This piece closes the front of a spindle nose at 3,500 rpm, in chips and coolant. Datum is the nose's end, forward positive.

- Nose: 80.01 mm outside, four M4 threads on a 72 mm circle, 6.5 deep.
- Bearing front face at −2: the inner ring turns and is 86 mm across, the outer ring stands still.
- A still collar nose, 105 mm outside, also ends at −2. Round it a still guard lip, 109.5 mm inside, covers −7 to −4.7. The still face between them is at −7.
- A sliding sleeve, 58.4 mm, reaches +4.5 through the middle.
- A removable M62 × 1 nose ring, 58.8 mm inside its skirt, screws in from the front. Its rear end must seat at +1 under 10 N m.
- A plain collet's face stands at +7, and this piece should end level with it.

Build rate is 400 a year.

Several of this piece's neighbours stand still while it turns, so the clearances set its rear side. The skirt is 108.5 mm outside and 105.8 inside. That leaves 0.5 mm under the guard lip and 0.4 over the collar nose, a path that splash has to wind through. Between hub and skirt the floor is relieved by 0.5 mm to clear the still outer ring, and the 85.8 mm hub backs the inner one.

An 80.1 mm pilot centres the cap on the nose. The M62 thread ends in a relief and a 1 mm lip with a 58.8 mm bore, where the nose ring seats and the sleeve passes.

Four M4 heads sink 4.1 mm, with 2.9 mm of steel beneath them. Outside, the cap tapers from 108.5 to 89.5 mm at its face. It is turned from 42CrMo4 tube in two chuckings and blackened.

The model, in FreeCAD:

```python
"""Cap.

Its axis is Z, forward up, with z = 0 at the skirt's rear end, 6.5 mm behind the nose's end.
Names that start with X_ are stations along the spindle axis, on which the nose's end is at 111.
"""

import math
import FreeCAD as App
import Part
from FreeCAD import Vector

BREAK = 0.3  # small edges
PILOT_PLAY = 0.1  # on diameter, where a turned pilot centres a piece
SLEEVE_NOSE_D = 58.4
RING_D = 62
X_RING = 112
X_RING_THREAD = 117.5
RING_SKIRT_BORE = SLEEVE_NOSE_D + 0.4
FRONT_BEARING = (80, 100, 10, 0.6, 86, 94.5, 5.6)
X_FRONT_BEARING = 99
X_BEARING_END = X_FRONT_BEARING + FRONT_BEARING[2]
X_NOSE = 111
COLLAR_NOSE_D = 105  # seats the front bearing over its whole width, inside the cap's skirt
CAP_D, X_CAP, X_CAP_EDGE = 108.5, 104.5, 111.7
CAP_FACE_D, X_CAP_FACE = 89.5, 118
CAP_BORE_D = RING_D + 0.4
CAP_SCREWS, CAP_SCREW_CIRCLE = 4, 72  # in line with the nose's M4 threads
CAP_SINK_DEPTH, CAP_SINK_EDGE = 4.1, 0.9
CAP_PILOT_D = FRONT_BEARING[0] + PILOT_PLAY  # on the end of the nose
CAP_SKIRT_BORE = COLLAR_NOSE_D + 0.8
CAP_HUB_D, CAP_RELIEF = 85.8, 0.5  # the hub backs the pressed inner ring, and the relief clears the outer one
RING_RELIEF = (RING_D + 0.2, X_RING, 1.5)  # of the nose ring's thread: floor, station, width
CLEARANCE = {4: 4.5, 6: 6.6}
COUNTERBORE = {4: (7.6, 4.5), 6: (11, 7)}


def half_section(origin, *corners):
    """Points (radius, 0, z) from corners (diameter, station, chamfer), which run forward along the outside and back through the bore."""
    places = [Vector(corner[0] / 2, 0, corner[1] - origin) for corner in corners]
    points = []
    for before, here, after, corner in zip(places[-1:] + places, places, places[1:] + places[:1], corners):
        if len(corner) > 2:
            for other in (before, after):
                direction = other - here
                direction.normalize()
                points.append(here + direction * corner[2])
        else:
            points.append(here)
    return points


CAP_SECTION = half_section(
    X_CAP,
    (CAP_D, X_CAP, BREAK), (CAP_D, X_CAP_EDGE), (CAP_FACE_D, X_CAP_FACE), (CAP_BORE_D, X_CAP_FACE), (RING_D, X_RING_THREAD), (RING_D, X_RING),
    (RING_SKIRT_BORE, X_RING), (RING_SKIRT_BORE, X_NOSE, BREAK), (CAP_PILOT_D, X_NOSE), (CAP_PILOT_D, X_BEARING_END, BREAK),
    (CAP_SKIRT_BORE, X_BEARING_END), (CAP_SKIRT_BORE, X_CAP, BREAK))


def turned(points):
    """A half section, revolved about Z."""
    face = Part.Face(Part.makePolygon(points + points[:1]))
    return face.revolve(Vector(0, 0, 0), Vector(0, 0, 1), 360)


def groove(origin, floor_d, station, width, surface_d):
    """The room of a ring groove, from its floor out through the surface that it is cut in."""
    mouth_d = surface_d + math.copysign(2, surface_d - floor_d)
    inner, outer = sorted((floor_d, mouth_d))
    return turned(half_section(origin, (outer, station), (outer, station + width), (inner, station + width), (inner, station)))


def bore_tool(*steps, edge):
    """The room of a stepped hole that goes down from z = 0. Steps are (diameter, depth); each ends flat."""
    hole = [Part.makeCylinder(d / 2, depth, Vector(0, 0, -depth)) for d, depth in steps]
    hole.append(Part.makeCone(steps[0][0] / 2, steps[0][0] / 2 + edge, edge, Vector(0, 0, -edge)))
    return hole[0].multiFuse(hole[1:])


def on_circle(circle_d, count, z):
    """Places on a pitch circle in a face at z, with their Z out of that face."""
    return [
        App.Placement(Vector(0, 0, 0), App.Rotation(Vector(0, 0, 1), 360 * k / count))
        * App.Placement(Vector(circle_d / 2, 0, z), App.Rotation())
        for k in range(count)
    ]


floor = X_BEARING_END + CAP_RELIEF
relief = half_section(X_CAP, (CAP_SKIRT_BORE, X_BEARING_END), (CAP_SKIRT_BORE, floor), (CAP_HUB_D, floor), (CAP_HUB_D, X_BEARING_END))
sink = bore_tool((COUNTERBORE[4][0], CAP_SINK_DEPTH), (CLEARANCE[4], X_CAP_FACE - X_NOSE), edge=CAP_SINK_EDGE)

cap = turned(CAP_SECTION)
cap = cap.cut(turned(relief))
cap = cap.cut(groove(X_CAP, *RING_RELIEF, RING_D))
for place in on_circle(CAP_SCREW_CIRCLE, CAP_SCREWS, X_CAP_FACE - X_CAP):
    cap = cap.cut(sink.transformed(place.toMatrix()))

result = cap
Part.show(result)
```
